When a tool parking station is fitted to a laboratory robot, the robot must learn where it stands. Its 0.72 mm needle probes a target whose centre is known. The target is glued into a round seat 16 mm across and 2 mm deep in the station's pale shelf; the shelf's face and the seat's axis are the datums. A spring-loaded needle guide with a 14 mm rim and a magnet in it rests on the target with up to 10 N. A sensor reads to 0.05 mm how far the needle has passed the guide. The operator also finds the target by eye. One goes into each of 400 robots a year.

The needle can feel only height, so the target turns distance from the centre into steps. The outer ring is level with the shelf. Inside 10 mm diameter the surface drops by 0.8 mm, and a 4 mm hole in the middle lets the needle down to the seat's floor at 2 mm. Both steps are many times the sensor's 0.05 mm, so a touch tells which zone the needle is in.

At 2 mm thick the disc lies flush, and the guide's rim rests level even when it overlaps the shelf. The outside is 15.9 mm, which leaves 0.05 mm a side and keeps the centre true.

The rings must be concentric, so all of them are turned and the disc parted off in one set-up. It is 6061-T6, which the guide's magnet does not lift out, and black anodising shows it against the pale shelf.

The model, in CadQuery:

```python
"""Teach disc. The needle finds its rings when the station's place is taught. z = 0 is the seat's floor, and z = 2 the shelf's face."""

import cadquery as cq

disc = (
    cq.Workplane("XZ")
    .polyline([(2, 0), (7.95, 0), (7.95, 2), (5, 2), (5, 1.2), (2, 1.2)])
    .close()
    .revolve(360, (0, 0, 0), (0, 1, 0))
)

result = disc
```
